Needed: the tool spindle of a hand-pushed pipe milling robot, 150 a year. It works in water, concrete dust and steel chips.

Distances from the gears' apex toward the tool, in mm.

1. A cross shaft 10 wide passes at the apex.
2. Mitre gear at 7 to 13.5: D-bore 8 wide, flat 3.2 from the axis, fitted from the apex end.
3. Bearings: bore 8 at 13.5 to 20.5, bore 12 at 25.5 to 31.5.
4. Lip seal on a 16 mm surface, 31.7 to 35.7. The housing's 24 mm bore ends at 37; grit should be kept from the seal.
5. Tools have a 3/8-24 UNF female thread and are up to 47 tall; their shoulder seats at 41.5.
6. A spanner must hold the spindle during tool changes.
7. 4 N m at peak, 2,900 rpm, and 200 N across the tool's far end.

At 2,900 rpm a side load becomes a fatigue load, and it peaks right behind the thread. The undercut there is 8.2 mm wide: 200 N × 46 mm / 54 mm³ = 170 MPa, or about 270 MPa with the notch, whose factor is 1.6. Its corners have R1, and the spindle is hardened right through. Stainless 420 takes that hardness and resists the water.

It is turned, threaded and milled soft, then hardened, and the bearing and seal seats are ground. Diameters rise from 8 to 12 to 16 mm, so that gear and bearings go on from the inner end. That end stops at 5.6 mm, 0.6 mm clear of the cross shaft.

A shield 23.6 mm wide turns in the housing's mouth with a gap of 0.2 mm, which keeps coarse grit off the seal. In front of it stands an 11 mm hexagon, 4 mm high, for a thin spanner of 3.5 mm at most. Common ones are about 5 mm thick, and don't fit between shield and tool.

The part in OpenSCAD (millimetres):

```openscad
/* Spindle. Hardened right through; the undercut behind its thread is rounded against fatigue. */

$fn = 96;
eps = 0.01;

SLIP = 0.02;
TIGHT = 0.01;
LEAD = 0.4;
POINT = 140;
SHAFT_D = 8;  // the mitre gears have a D-bore, its flat so far from the axis; a keyway would leave them no rim
GEAR_FLAT = 3.2;
MITRE_BACK = 13.5;
SHIELD_D = 23.6;
SHIELD_AT = 36;
SHIELD_T = 1.5;
HEX_AF = 11;
HEX_TO = 41.5;
THREAD_D = 9.525;
THREAD_AT = HEX_TO + 2.8;
TIP = 58;
UNDERCUT_D = 8.2;  // behind the thread
UNDERCUT_R = 1;
CENTRE_D = 6.5;  // the recess in the spindle's tip
CENTRE_DEPTH = 1.5;
JOURNAL_AT = 5.6;
GEAR_BEARING_END = MITRE_BACK + 7;
MAIN_BEARING = [12, 24, 6];
MAIN_BEARING_AT = 25.5;
MAIN_BEARING_END = MAIN_BEARING_AT + MAIN_BEARING[2];
OIL_SEAL = [16, 24, 4];

FLAT_X = GEAR_FLAT - SLIP;
FLAT_END = MITRE_BACK + 0.2;

UNDERCUT_END = THREAD_AT - (THREAD_D - UNDERCUT_D) / 2;

face = SHIELD_AT + SHIELD_T;
corners = HEX_AF / cos(30);

// Points of an arc about centre c, from angle a to angle b
function arc(c, r, a, b, steps = 12) =
    [for (i = [0:steps]) let (t = a + (b - a) * i / steps) c + r * [cos(t), sin(t)]];

// What is cut from a shaft's +x side. It runs out at the end that the gear comes from, and so clocks it before the press begins
module gear_flat(start, end) {
    translate([FLAT_X, -SHAFT_D, start])
        cube([SHAFT_D, 2 * SHAFT_D, end - start]);
}

// The spindle's inner end, with the seats of gear and bearings
function journal_corners() =
    let (end = (SHAFT_D + TIGHT) / 2,
         seat = (MAIN_BEARING[0] + TIGHT) / 2,
         free = (MAIN_BEARING[0] - 0.4) / 2,
         seal = OIL_SEAL[0] / 2)
    [
        [0, JOURNAL_AT],
        [end - LEAD, JOURNAL_AT],
        [end, JOURNAL_AT + LEAD],
        [end, GEAR_BEARING_END],
        [free, GEAR_BEARING_END],
        [free, MAIN_BEARING_AT - 1],
        [seat, MAIN_BEARING_AT - 0.5],
        [seat, MAIN_BEARING_END],
        [seal - 0.5, MAIN_BEARING_END],
        [seal, MAIN_BEARING_END + 0.5]
    ];

module turned() {
    undercut_x = UNDERCUT_D / 2 + UNDERCUT_R;
    rotate_extrude()
        polygon(concat(
            journal_corners(),
            [
                [OIL_SEAL[0] / 2, SHIELD_AT],
                [SHIELD_D / 2, SHIELD_AT],
                [SHIELD_D / 2, face - 0.3],
                [SHIELD_D / 2 - 0.3, face],
                [(corners + 0.3) / 2, face],
                [(corners + 0.3) / 2, HEX_TO]
            ],
            arc([undercut_x, HEX_TO + UNDERCUT_R], UNDERCUT_R, 270, 180),
            arc([undercut_x, UNDERCUT_END - UNDERCUT_R * tan(22.5)], UNDERCUT_R, 180, 135),
            [
                [THREAD_D / 2, THREAD_AT],
                [THREAD_D / 2, TIP - 0.8],
                [THREAD_D / 2 - 0.8, TIP],
                [0, TIP]
            ]
        ));
}

// What is cut from around the hexagon
module hex_flats() {
    translate([0, 0, face])
        linear_extrude(HEX_TO - face + eps)
            difference() {
                circle(r = corners);
                rotate(30) circle(d = corners, $fn = 6);
            }
}

module centre_recess() {
    tip = CENTRE_D / 2 / tan(POINT / 2);
    rotate_extrude()
        polygon([
            [0, TIP - CENTRE_DEPTH - tip],
            [CENTRE_D / 2, TIP - CENTRE_DEPTH],
            [CENTRE_D / 2, TIP + eps],
            [0, TIP + eps]
        ]);
}

difference() {
    turned();
    hex_flats();
    gear_flat(0, FLAT_END);
    centre_recess();
}
```
